- Job: hangs the inner side of a small robot car's gearbox from the chassis plate, and takes the bolts that clamp the gearbox.
- Datum: midway between the gearbox's two bolt holes, which lie 8.75 mm above and below it. The gearbox's face is flat.
- Plate: underside 11.2 mm above the datum, 1.5 mm thick. The part drops in from above through a slot of 8.7 x 1.8 mm; a notch 5 mm wide in the middle of the slot's inner side reaches 2.45 mm from the slot's mid-plane.
- Bolts: M3, put in from the far side; their tips end 4.7 mm beyond the gearbox's face.
- On two of a car's four gearboxes a battery box stands 6.3 mm from that face, so no tool or finger gets in.
- Load: up to 15 N down the part. Pupils undo the bolts now and then.
- 20,000 a year, dry rooms.

Nobody can hold a nut in a gap of 6.3 mm, so the thread has to be in the bracket. A flat T does the rest: its 12 mm head reaches 1.65 mm past each end of the slot and rests on the plate, and its 8.4 mm stem hangs through.

Sheet of 1.5 mm fits the slot but gives an M3 bolt only three turns. I draw a collar 1.3 mm high round each hole, which makes 2.8 mm, or 5.6 turns. The collars are 3.8 mm across and stand 2.05 mm from the mid-plane, so they pass the notch on the way down.

DC01 steel draws well and its threads outlast aluminium ones when pupils take the bolts out. At 20,000 a year it is stamped, with the collars drawn and tapped in the die, then tumbled and blackened. The steel in the bore limits how thick the collars can be: round a 2.8 mm bore for a rolled M3 thread, a collar 4.5 mm across would take 12.7 mm³, and the sheet in that bore gives only 9.2 mm³. At 3.8 mm across and the same height each takes 6.7 mm³, which leaves 2.5 mm³ for a pierced pilot hole of 1.4 mm. Strength decides nothing: 15 N over (8.4 - 3) x 1.5 mm is 2 MPa.

CAD program (CadQuery, mm):

```python
"""Tapped bracket. On the gearbox's inner side; the bolts screw into it, so that no nut has to be held."""

import cadquery as cq

BOX_W = 22.4
MOUNT_PITCH = 17.5
PLATE_T = 1.5
BRACKET_HEAD_W = 12
BRACKET_HEAD_H = 4.3
BRACKET_W = 8.4
BRACKET_R = 0.8
COLLAR_D, COLLAR_H = 3.8, 1.3  # drawn from the steel in the bore and tapped M3 in the inner brackets
PITCH = 2.54


def row(count, pitch=PITCH, x=0):
    return [(x, (k - (count - 1) / 2) * pitch) for k in range(count)]


def bracket_blank():
    """A T that drops through the plate; its head bears on the deck, and the gearbox hangs on its stem."""
    neck = BOX_W / 2 + PLATE_T
    head = (
        cq.Workplane("XY")
        .box(BRACKET_HEAD_W, BRACKET_HEAD_H, PLATE_T)
        .edges("|Z")
        .fillet(BRACKET_R)
        .translate((0, neck + BRACKET_HEAD_H / 2, 0))
    )
    stem = (
        cq.Workplane("XY")
        .workplane(offset=-PLATE_T / 2)
        .moveTo(-BRACKET_W / 2, neck)
        .lineTo(-BRACKET_W / 2, -MOUNT_PITCH / 2)
        .threePointArc((0, -MOUNT_PITCH / 2 - BRACKET_W / 2), (BRACKET_W / 2, -MOUNT_PITCH / 2))
        .lineTo(BRACKET_W / 2, neck)
        .close()
        .extrude(PLATE_T)
    )
    return stem.union(head)


collars = (
    cq.Workplane("XY")
    .pushPoints(row(2, MOUNT_PITCH))
    .circle(COLLAR_D / 2)
    .extrude(PLATE_T / 2 + COLLAR_H)
)

result = (
    bracket_blank()
    .union(collars)
    .faces(">Z")
    .workplane(origin=(0, 0, 0))
    .pushPoints(row(2, MOUNT_PITCH))
    .hole(3)
)
```
